Fitters need to lift a loose pallet fork, about 80 kg with its fittings, by a screwed-in M8 lifting eye at the top of the shank. Provide the thread. The fork's centre of gravity lies about 280 mm ahead of the shank's back and 465 mm below its top. The shank is 120 mm wide, 45 mm thick, and of quenched and tempered 42CrMo4; we would rather not drill it. On its back, a slider's foot ends 55 mm below the top and needs 10 mm clear for its weld. From 30 mm below the top, a rail passes 20 mm behind the shank as the fork slides. Between lifts a plastic plug with a 10 mm stem closes the thread against rain and mud. 600 a year.

A small block welded to the back of the shank takes the thread, so the hardened fork stays whole. The height is what the slider's weld leaves: 45 mm from the top. I use flat bar 15 mm thick, which clears the passing rail by 5 mm, and 100 mm wide, which leaves 10 mm of shank on each side for the weld.

The material is S355, which welds and taps easily. The shank's 42CrMo4 can crack beside a cold weld, so the block is welded on at 250 °C together with the sliders, and stress-relieved with them at 540 °C, under the shank's tempering heat. The M8 thread is in the middle of the top face and 16 mm deep, twice its diameter, so it also holds the plug's 10 mm stem. About 3.5 mm of steel remains on each side of it. The load is only some 800 N, but the fork hangs with its shank about 30° off plumb, so 690 N pulls along the thread and 400 N pulls the eye backward. The middle of the eye's ring is about 18 mm up, and its collar tips on the block's back edge, 7.5 mm from the thread's axis. The thread then carries 690 + 400 x 18 / 7.5 = 1650 N, or 45 MPa in an M8 stem, so that is enough. The eye must be screwed down to its collar with its ring in line with the blade, if need be with a shim under the collar, because a pull across the ring can bend it. The block is sawn, drilled and tapped, with no milling.

CAD program (FreeCAD, mm):

```python
"""Crown."""

import FreeCAD as App
import Part
from FreeCAD import Vector

M8 = (8, 1.25, 6.8)
RUN_OUT = 2.5  # pitches drilled beyond a blind thread
FORK_H = 645
HOOK_FILLET = 8  # leg of the weld round each slider's foot
WELD_ROOM = HOOK_FILLET + 2
MID_Z = 345
RAIL_PITCH = 460
RAIL_Z = (MID_Z - RAIL_PITCH / 2, MID_Z + RAIL_PITCH / 2)
CARRIER_T, CARRIER_W = 15, 100  # bright flat bar
FOOT_UP = 15
CROWN_H, CROWN_TAP = FORK_H - RAIL_Z[1] - FOOT_UP - WELD_ROOM, 16


def drilled(d, depth):
    """A blind hole with the drill's point, down from the origin."""
    point = 0.3 * d
    bore = Part.makeCylinder(d / 2, depth, Vector(0, 0, -depth))
    tip = Part.makeCone(0, d / 2, point, Vector(0, 0, -depth - point))
    return bore.fuse(tip).removeSplitter()


def tapped(thread, depth):
    """A blind tapped hole, down from the origin."""
    d, pitch, core = thread
    thread_bore = Part.makeCylinder(d / 2, depth, Vector(0, 0, -depth))
    return thread_bore.fuse(drilled(core, depth + RUN_OUT * pitch)).removeSplitter()


crown = Part.makeBox(
    CARRIER_T, CARRIER_W, CROWN_H, Vector(0, -CARRIER_W / 2, -CROWN_H)
)
crown = crown.cut(
    tapped(M8, CROWN_TAP).translated(Vector(CARRIER_T / 2, 0, 0))  # for a lifting eye
)

result = crown
Part.show(result)
```
